Front end block for a 4 inch air cylinder; 300 a year. The supply is up to 7 bar, but a load that pushes the same way can raise the pressure to nearly 14.

Everything sits on the rod's axis. Behind is the tube, 101.6 mm in the bore and 108 outside. It needs centring and an O-ring of 1.5 mm cord. In front is a flange 114.3 mm high and 158 wide. The heads of its screws stand beside the block, with 122.2 mm between them. It traps a rod bushing that reaches 18 mm into the block, 38.1 mm in diameter with a 44 x 8 mm collar. Four 3/8 inch tie rods pass on an 84.3 mm square and clamp everything with at least 11.3 kN.

A sleeve on the piston, 37.9 mm across, enters the last 17 mm from behind. It runs in a floating seal, 38 x 46 x 3.6 mm. The trapped air leaves past an adjusting needle on the near side: 16 mm head, M10 x 1 thread, seat in a 4 mm hole, kept in by a 17 mm bore circlip. The port is 1/2 NPT, on top.

The block is a slice of S235 square bar, 114.3 mm as the flange is high, which clears the screws' heads by 4 mm a side. Both faces are turned, so spigot and bore run true to each other.

A spigot 4.5 mm long and 101.54 mm across centres the tube and carries its O-ring. One straight 38.1 mm bore serves both bushing and cushion, with a 44 mm counterbore for the collar.

The length of 44 mm adds up along that bore. The bushing fills the first 18 mm. The port's 12 mm passage is centred at 26, so it spans 20 to 32. What remains, with the spigot, is 16.5 mm for the sleeve. It enters 17, so its tip stands over the passage by 0.5 mm and leaves the other 11.5 open. The seal's groove lies 2.5 mm in from the spigot's end, so the cushion closes early.

The needle's bore enters from the side at the port's depth. A 4 mm hole along the block brings it the trapped air, and its 4 mm seat leads on into the main bore and out of the port. The tie rods pass through 10.3 mm holes.

CAD program (build123d, mm):

```python
"""Head. Z runs along the rod's axis toward the tube, X points up and Y to the near side. The tube's end rests on z = 0, and the front face is at z = -44."""

import functools
import math
from build123d import *

LEAD = 0.5  # lead-in chamfer of bores, pins and spigots
CLIP_GROOVE_W = 1.1
BORE = 101.6
TUBE_OD = 108
HEAD_W = 114.3
HEAD_L = 44
TIE_PITCH = 84.3
TIE_HOLE = 10.3
HEAD_PORT = 26
PORT_MOUTH_D = 21.3
PORT_TAPER = 1 / 16
PORT_DEEP = 13
PORT_D = round(PORT_MOUTH_D - PORT_TAPER * PORT_DEEP, 1)  # the taper thread is drawn plain, as at its deep end
PORT_DRILL, PORT_ROOM, PORT_WAY = 18.25, 19, 12
SPIGOT_L, SPIGOT_PLAY = 4.5, 0.06
CORD_DEEP = 1.2
CORD_W = 2.2
SPIGOT_GROOVE = 1  # from the block's face
GLAND_D = 38.1
GLAND_COLLAR_D = 44
GLAND_COLLAR_L = 8
CUSHION_SEAL_AT = 2.5
CUSHION_SEAL_W = 4
CUSHION_SEAL_DEEP = 4
VALVE_SPOT_D, VALVE_SPOT_DEEP = 24, 2
VALVE_BORE, VALVE_BORE_DEEP, VALVE_M, VALVE_PITCH, VALVE_TAP_DEEP, VALVE_ROOM_DEEP = 16, 13.5, 10, 1, 24, 29
VALVE_CLIP_AT, VALVE_CLIP_GROOVE_D = 3.5, 17.8  # DIN 472; it stops the needle three turns from shut, with its O-ring still in the bore
VALVE_MOUTH_D, VALVE_LEAD_ANGLE = 17, 20  # the O-ring passes the circlip's groove unsqueezed, and a cone leads it into the bore (ISO 3601-2)
BLEED_D, BLEED_DEEP = 4, 26


def square(pitch, about=(0, 0), other=None):
    return [(about[0] + a * pitch / 2, about[1] + b * (other or pitch) / 2) for a, b in ((-1, -1), (1, -1), (1, 1), (-1, 1))]


VALVE_LEAD_AT = VALVE_CLIP_AT + CLIP_GROOVE_W
VALVE_LEAD_L = (VALVE_MOUTH_D - VALVE_BORE) / 2 / math.tan(math.radians(VALVE_LEAD_ANGLE))


def half_section(points):
    """The half section of a round piece about Z, from (diameter, z) corners."""
    with BuildSketch(Plane.XZ) as section:
        Polygon(*[(d / 2, z) for d, z in points], align=None)
    return section.sketch


def ring_section(inner, outer, z0, z1, lead_in=0, lead_out=0):
    """A plain ring's half section, with its bore's and its outside's edges chamfered."""
    a, b = lead_in, lead_out
    corners = [(inner, z0 + a), (inner + 2 * a, z0), (outer - 2 * b, z0), (outer, z0 + b), (outer, z1 - b), (outer - 2 * b, z1), (inner + 2 * a, z1), (inner, z1 - a)]
    return half_section(list(dict.fromkeys(corners)))


@functools.cache
def cutter(*steps, point=140, lead=0, lead_out=0):
    """A hole from z = 0 downward, as (diameter, depth) steps. point: the drill's angle, None for a flat floor."""
    first, (last, deep) = steps[0][0], steps[-1]
    corners, z = [(0, 0), (first + 2 * lead, 0)], -lead
    for d, depth in steps:
        corners += [(d, z), (d, -depth)]
        z = -depth
    if lead_out:
        corners[-1:] = [(last, lead_out - deep), (last + 2 * lead_out, -deep)]
    corners.append((0, -deep - (last / 2 / math.tan(math.radians(point / 2)) if point else 0)))
    with BuildPart() as hole:
        revolve(half_section(list(dict.fromkeys(corners))), Axis.Z)
    return hole.part


def through(d, thickness, lead=0):
    return cutter((d, thickness), point=None, lead=lead, lead_out=lead)


def sink(tool, z, places):
    """Cuts a hole at each (x, y), from the height z down."""
    with Locations(*[(x, y, z) for x, y in places]):
        add(tool, mode=Mode.SUBTRACT)


def sink_from(tool, normal, places):
    """Cuts a hole at each (x, y, z), into a face that looks along normal."""
    with Locations(*[Plane(origin=p, z_dir=normal).location for p in places]):
        add(tool, mode=Mode.SUBTRACT)


VALVE_SEAT_PROFILE = [(VALVE_SPOT_D, 0), (VALVE_SPOT_D, VALVE_SPOT_DEEP), (VALVE_MOUTH_D, VALVE_SPOT_DEEP), (VALVE_MOUTH_D, VALVE_LEAD_AT),
                      (VALVE_BORE, VALVE_LEAD_AT + VALVE_LEAD_L), (VALVE_BORE, VALVE_BORE_DEEP)]  # diameter, depth


def end_block(width, length, bore, deep, port):
    """The block without the collar's counterbore. It lies below z = 0 and the tube's spigot above; port is how far port and needle lie below z = 0."""
    d = BORE - SPIGOT_PLAY
    with BuildPart() as seat:
        revolve(half_section([(0, 0), *[(across, -depth) for across, depth in VALVE_SEAT_PROFILE], (0, -VALVE_BORE_DEEP)]), Axis.Z)
    with BuildPart() as block:
        Box(width, width, length, align=(Align.CENTER, Align.CENTER, Align.MAX))
        revolve(half_section([(0, 0), (d, 0), (d, SPIGOT_L - LEAD), (d - 2 * LEAD, SPIGOT_L), (0, SPIGOT_L)]), Axis.Z)
        revolve(ring_section(BORE - 2 * CORD_DEEP, TUBE_OD, SPIGOT_GROOVE, SPIGOT_GROOVE + CORD_W), Axis.Z, mode=Mode.SUBTRACT)
        sink(cutter((bore, SPIGOT_L + deep), point=None, lead=LEAD), SPIGOT_L, [(0, 0)])
        groove = SPIGOT_L - CUSHION_SEAL_AT
        revolve(ring_section(bore / 2, bore + 2 * CUSHION_SEAL_DEEP, groove - CUSHION_SEAL_W, groove), Axis.Z, mode=Mode.SUBTRACT)
        sink(through(TIE_HOLE, length), 0, square(TIE_PITCH))
        sink_from(cutter((PORT_D, PORT_DEEP), (PORT_DRILL, PORT_ROOM), point=None), (1, 0, 0), [(width / 2, 0, -port)])
        sink_from(through(PORT_WAY, width / 2), (1, 0, 0), [(width / 2, 0, -port)])
        sink_from(seat.part, (0, 1, 0), [(0, width / 2, -port)])
        sink_from(cutter((VALVE_M, VALVE_TAP_DEEP), (VALVE_M - VALVE_PITCH, VALVE_ROOM_DEEP)), (0, 1, 0), [(0, width / 2, -port)])
        sink_from(through(VALVE_CLIP_GROOVE_D, CLIP_GROOVE_W), (0, 1, 0), [(0, width / 2 - VALVE_CLIP_AT, -port)])
        sink_from(through(BLEED_D, width / 2), (0, 1, 0), [(0, width / 2, -port)])  # the needle's seat
        sink(through(BLEED_D, SPIGOT_L + port), SPIGOT_L, [(0, width / 2 - BLEED_DEEP)])  # the cushion bleeds here
    return block.part


with BuildPart() as head:
    add(end_block(HEAD_W, HEAD_L, GLAND_D, HEAD_L, HEAD_L - HEAD_PORT))
    sink_from(cutter((GLAND_COLLAR_D, GLAND_COLLAR_L), point=None, lead=LEAD), (0, 0, -1), [(0, 0, -HEAD_L)])

result = head.part
```
